- The frame of a sectioned engine model, open to view from front and back.
- Datum: base top below the cylinder's axis; x along the shafts, cut plane y = 0, front +y.
- Crankshaft: 8 mm, at y 0, z 61.5; bearings from x ±34 to ±49.5. It arrives assembled, sweeps 24.5 mm, and loads the bearing at +x with 165 N.
- Bearing caps: screws at x ±41, 11.5 mm above and below the crank. Locating pips, 2 mm thick and 1.5 mm high, at x ±37, 7 mm above and below it.
- Camshaft: 8 mm, at y −37, z 71.4, slid in endways; its gear runs against x −51.1.
- Cylinder: 49 mm bore, stands at z 111.5, slides in from the front. Its 3 mm wings lie behind y 0, with screws at x ±33, z 119.5. Two hollow jackets lie on the wings from y 0; the same screws clamp their outer walls, which start at y 7. It hooks under the roof, at most 3.7 mm thick at y −26. Tilting load 3 N m.
- Pushrods: 6 mm, upright at x ±35, y −37.
- Contact board: at x 51.7, screws 7.5 mm above and below the camshaft.
- Wires: a 5 mm sleeve enters through the roof at x 22, y −37; four 1.1 mm leads go out to the board through the +x wall at y −43, z 96.
- Base screws: x ±26, y −8 and −44.
- 5,000 a year.

Because the crankshaft arrives with its webs on, it can't be threaded through holes. The walls therefore end at its axis in half bearings, which screwed caps close. The camshaft can be threaded, so it gets plain 8.2 mm holes.

One ABS moulding does all this, as a ring 99 mm wide and 52 mm deep. The mould's core draws along y, and slides form the outside and the holes in roof, floor and walls. The draft makes the wall 4 mm at the cut plane, where crank and cylinder load it, and 3.1 mm at the back.

Two ears, 11 x 4.5 mm, hold the cylinder. Alone under 3 N m they would see 3,000 / 74 mm³ = 40.5 MPa, about ABS's yield, so the cylinder's hook must share the load; the roof is 3.5 mm thick there. A 2 mm fillet eases each ear's root. Dowels on the ears pass through the cylinder's wings and take its screws. The pushrods' 6.3 mm roof holes guide them.

The model, in CadQuery:

```python
"""Crankcase. Four slides form the outside, so the ring's outer faces have no draft."""

from math import cos, radians, sin, tan
import cadquery as cq

DRAFT, SEAT_DRAFT = 1, 0.6
THICK_WALL = 3
PILOT, CLEAR = 2.3, 3.2  # for tapping screws 2.9
SMALL_PILOT = 1.7
BOSS_D = 6.5
RUNNING_D = 8.2
END_FLOAT = 0.2
CASE_W, CASE_D, CASE_H, CASE_R = 99, 52, 111.5, 7
CASE_WALL = 4  # at the cut plane, which carries crank and cylinder; the draft leaves 3.1 at the back
CASE_STEP = [(49.5, 13.5, 6), (42.5, 11, 3), (38, 1.5, 7)]  # x, height, radius
PAD_W, PAD_H = 14, 1.5
FLOOR_SCREWS = [(x, y) for x in (-26, 26) for y in (-8, -44)]
EAR_X, EAR_W, EAR_H, EAR_T, EAR_HOLE_Z, EAR_ROOT = 33, 11, 16, 4.5, 8, 2
DOWEL_D, DOWEL_L = 6.2, 9.6  # on the ears' fronts; they end short of the jackets' outer walls, so that the jackets clamp the wings
CRANK_H = 61.5
BEARING_X, BEARING_END, BEARING_R, BEARING_T = 34, CASE_W / 2, 7, 4.5
CAP_H, CAP_SCREW_X, CAP_SCREW_Z, CAP_BOSS_L = 32, 41, 11.5, 7.5
PIP_X = 37
PIP_Z = 7
PIP_H = 1.5
PIP_HOLE, PIP_SLOT = 2.06, 2.6  # each cap's lower pip sits in a hole, its upper one in a slot
LOOM_X, LOOM_D, WIRE_HOLE, WIRE_HOLE_D = 22, 5.5, (-43, 96), 4
ROOF_MARKS = [(-25.5, -37), (0, -45)]  # two shallow dimples
BORE = 49
JACKET_D = 9.5
SHIM_T = 1
WAVE_H = 0.8
MODULE = 1.5
PINION_TEETH = 17
GEAR_TEETH = 34
GEAR_X = BEARING_END + SHIM_T + WAVE_H
CENTRES, CAM_RISE = MODULE * (PINION_TEETH + GEAR_TEETH) / 2, 15  # the camshaft lies 15 degrees above the crank
CAM_Y, CAM_H = -CENTRES * cos(radians(CAM_RISE)), CRANK_H + CENTRES * sin(radians(CAM_RISE))
PUSHROD_X = 35
PUSHROD_HOLE = 6.3
BOARD_SCREW_R = 7.5
BOARD_PAD = 2.2
SIDES = (-1, 1)


def slope(degree):
    return tan(radians(degree))


def rounded(corners):
    """An outline from (x, y, radius) corners."""
    points = [(x, y) for x, y, _ in corners]
    outline = cq.Sketch().polygon(points + points[:1])
    for x, y, r in corners:
        outline = outline.reset().vertices(cq.selectors.NearestToPointSelector((x, y, 0))).fillet(r)
    return outline.reset()


def case_outline():
    half = [(CASE_W / 2, CASE_H, CASE_R), *CASE_STEP]
    return rounded(half[::-1] + [(-x, z, r) for x, z, r in half])


def pips(rows=SIDES):
    return [(s * PIP_X, CRANK_H + t * PIP_Z) for s in SIDES for t in rows]


pad_l = CASE_W / 2 - 1 - BEARING_X
cap_screws = [(s * CAP_SCREW_X, CRANK_H + t * CAP_SCREW_Z) for s in SIDES for t in SIDES]
ear_screws = [(s * EAR_X, CASE_H + EAR_HOLE_Z) for s in SIDES]

case = cq.Workplane("XZ").placeSketch(case_outline()).extrude(CASE_D)
room = (
    case.faces(">Y").wires().toPending()
    .offset2D(-CASE_WALL)
    .extrude(CASE_D, combine=False, taper=-DRAFT)
)

# two skids under the floor
skids = (
    cq.Workplane("XY")
    .pushPoints([(x, -CASE_D / 2) for x, _ in FLOOR_SCREWS[::2]])
    .rect(PAD_W, CASE_D)
    .rect(PAD_W - 4, CASE_D - 4)
    .extrude(PAD_H + 1)
)
floor_bosses = cq.Workplane("XY").pushPoints(FLOOR_SCREWS).circle(BOSS_D / 2).extrude(PAD_H + 1)
case = case.union(skids).union(floor_bosses).cut(room)

# main bearing pads
pads = (
    cq.Sketch()
    .push([(s * (BEARING_X + pad_l / 2), CRANK_H) for s in SIDES])
    .rect(pad_l, CAP_H - 1)
    .reset()
    .vertices()
    .fillet(1.5)
    .reset()
)
case = case.union(cq.Workplane("XZ").placeSketch(pads).extrude(BEARING_T, taper=DRAFT))

# bosses for the caps' screws
case = case.union(
    cq.Workplane("XZ").pushPoints(cap_screws).circle(BOSS_D / 2).extrude(CAP_BOSS_L, taper=DRAFT)
)

bearings = (
    cq.Workplane("XZ")
    .pushPoints([(s * (BEARING_X + 0.5 + pad_l / 2), CRANK_H) for s in SIDES])
    .rect(pad_l, 3 * BEARING_R)
    .extrude(2 * BEARING_R, taper=DRAFT)
    .intersect(
        cq.Workplane("YZ", origin=(0, 0, CRANK_H)).circle(BEARING_R).extrude(CASE_W / 2, both=True)
    )
)
case = case.union(bearings)

# two ears carry the cylinder
ear = (
    cq.Sketch()
    .push([(s * EAR_X, CASE_H + EAR_H / 2) for s in SIDES])
    .trapezoid(EAR_W, EAR_H, 90 - DRAFT)
    .reset()
    .vertices(">Y")
    .fillet(3.5)
    .reset()
)
ear_side = (
    cq.Workplane("YZ")
    .polyline([
        (-THICK_WALL, CASE_H),
        (-THICK_WALL - EAR_T, CASE_H),
        (-THICK_WALL - EAR_T + EAR_H * slope(DRAFT), CASE_H + EAR_H),
        (-THICK_WALL, CASE_H + EAR_H),
    ])
    .close()
    .extrude(CASE_W / 2, both=True)
)
ears = (
    cq.Workplane("XZ", origin=(0, -THICK_WALL, 0))
    .placeSketch(ear)
    .extrude(EAR_T)
    .intersect(ear_side)
)
case = case.union(ears)
case = (
    case.edges("|X")
    .edges(cq.selectors.BoxSelector(
        (-CASE_W / 2, -THICK_WALL - EAR_T - 0.1, CASE_H - 0.1),
        (CASE_W / 2, -THICK_WALL - EAR_T + 0.1, CASE_H + 0.1),
    ))
    .fillet(EAR_ROOT)
)

# dowels pass through the cylinder's wings and take its screws
case = case.union(
    cq.Workplane("XZ", origin=(0, -THICK_WALL, 0))
    .pushPoints(ear_screws)
    .circle(DOWEL_D / 2)
    .extrude(-DOWEL_L, taper=DRAFT)
)

# thrust boss for the cam gear
case = case.union(
    cq.Workplane("YZ", origin=(-CASE_W / 2, 0, 0))
    .pushPoints([(CAM_Y, CAM_H)])
    .circle(BEARING_R)
    .extrude(CASE_W / 2 - GEAR_X + END_FLOAT, taper=DRAFT)
)

# seat for the contact board
case = case.union(
    cq.Workplane("YZ", origin=(CASE_W / 2, 0, 0))
    .pushPoints([(CAM_Y, CAM_H)])
    .slot2D(2 * BOARD_SCREW_R + 11, 11, 90)
    .extrude(BOARD_PAD)
)

case = case.cut(
    cq.Workplane("YZ")
    .pushPoints([(0, CRANK_H), (CAM_Y, CAM_H)])
    .circle(RUNNING_D / 2)
    .extrude(CASE_W, both=True)
)
case = case.cut(
    cq.Workplane("YZ").pushPoints([WIRE_HOLE]).circle(WIRE_HOLE_D / 2).extrude(CASE_W)
)
case = case.cut(
    cq.Workplane("YZ")
    .pushPoints([(CAM_Y, CAM_H + s * BOARD_SCREW_R) for s in SIDES])
    .circle(SMALL_PILOT / 2)
    .extrude(CASE_W)
)

# roof openings
roof = cq.Workplane("XY", origin=(0, 0, CASE_H))
case = case.cut(roof.circle(BORE / 2).extrude(-2 * CASE_WALL))
roof = cq.Workplane("XY", origin=(0, 0, CASE_H))
case = case.cut(
    roof.pushPoints([(s * PUSHROD_X, CAM_Y) for s in SIDES])
    .circle(PUSHROD_HOLE / 2)
    .extrude(-2 * CASE_WALL)
)
roof = cq.Workplane("XY", origin=(0, 0, CASE_H))
case = case.cut(roof.pushPoints([(LOOM_X, CAM_Y)]).circle(LOOM_D / 2).extrude(-2 * CASE_WALL))
roof = cq.Workplane("XY", origin=(0, 0, CASE_H))
case = case.cut(roof.pushPoints(ROOF_MARKS).circle(1.5).extrude(-0.4))

case = case.cut(
    cq.Workplane("XY").pushPoints(FLOOR_SCREWS).circle(CLEAR / 2).extrude(3 * THICK_WALL)
)
case = case.cut(
    cq.Workplane("XZ").pushPoints(cap_screws).circle(PILOT / 2).extrude(CAP_BOSS_L)
)
case = case.cut(
    cq.Workplane("XZ").pushPoints(pips([-1])).circle(PIP_HOLE / 2).extrude(PIP_H + 0.5)
)
case = case.cut(
    cq.Workplane("XZ").pushPoints(pips([1])).slot2D(PIP_SLOT, PIP_HOLE, 90).extrude(PIP_H + 0.5)
)
case = case.cut(
    cq.Workplane("XZ", origin=(0, -THICK_WALL - EAR_T, 0))
    .pushPoints(ear_screws)
    .circle(PILOT / 2 - 0.13)
    .extrude(-2 * JACKET_D, taper=-SEAT_DRAFT)
)

result = case
```
